A carriage in a vending machine is driven by a ball screw that runs beneath it. Design the piece that ties the screw's nut to the carriage plate.

Datum: screw axis, at the back of the nut's flange.

- Nut: body 31.98 mm in diameter and 28 mm long behind the flange. The flange has four M4 clearance holes on a 42 mm circle, 30 degrees above and below the horizontal.
- The carriage plate's underside is 22 mm above the axis. It has two 5.5 mm holes, 20 mm behind the flange and 20 mm to each side of the axis, screwed from above.
- The track's floor is 24 mm below the axis, and its ridges are 38 mm to each side. On them run the plate's guide carriages, which come in to 30 mm on each side, from 10 mm above the axis up to the plate.
- Thrust along the screw: 210 N, 420 N at the peak, in both directions.
- Dry, indoors, some dust from toppings. 300 a year.

The thrust acts 22 mm below the plate, so the block is pried as well as pushed. At the peak that is 420 × 22 = 9,240 N mm. Over the nearer end, 8 mm from the screws, it pulls 9,240 / 8 / 2 = 578 N on each, well within what a tightened M5 holds.

A plain block of 6061-T6, 54 × 42 × 28 mm, does the job. Bore and top face must be parallel, or the nut binds on its screw, so it is milled. The length equals the nut's body, which is then held all along by a 32 mm bore.

The underside is 20 mm below the axis, 4 mm clear of the track. The M4 threads go in 12 mm from the front, and the M5 threads come down 14 mm from the top, behind the ends of the M4 holes, so that they never meet.

CAD program (CadQuery, mm):

```python
"""Nut block. The screw's axis is Z, with the nut's flange on the +Z side; the carriage plate lies toward +Y."""

import math
import cadquery as cq


def grid(us, vs):
    return [(u, v) for u in us for v in vs]


def around(centre, half):
    return (centre - half, centre + half)


def polar(radius, angle):
    return (radius * math.cos(math.radians(angle)), radius * math.sin(math.radians(angle)))


SHELF_Z = 440
CARRIAGE_H = 16
BALL_NUT_HOLES = [polar(21, a) for a in (30, 150, 210, 330)]
RIDGE_H = 36
BALL_UP = 30
BALL_Z = SHELF_Z + BALL_UP
SADDLE_Z = SHELF_Z + RIDGE_H + CARRIAGE_H
BLOCK_X, BLOCK_L, BLOCK_HALF, BLOCK_SCREWS = -9, 28, 27, grid([11], around(0, 20))

top = SADDLE_Z - BALL_Z
part = (
    cq.Workplane("XY", origin=(0, -20, -BLOCK_L))
    .box(2 * BLOCK_HALF, top + 20, BLOCK_L, centered=(True, False, False))
    # A bore down from a face, with its lead-in.
    .faces(">Z").workplane(origin=(0, 0, 0))
    .hole(32)
    .faces(">Z").edges("%CIRCLE").chamfer(0.5)
    .faces(">Z").workplane(origin=(0, 0, 0))
    .pushPoints(BALL_NUT_HOLES)
    .hole(4, 12)
)

screw_holes = (
    cq.Workplane("XZ", origin=(0, top, 0))
    .pushPoints([(y, BLOCK_X - x) for x, y in BLOCK_SCREWS])
    .circle(5 / 2)
    .extrude(14)
)

result = part.cut(screw_holes)
```
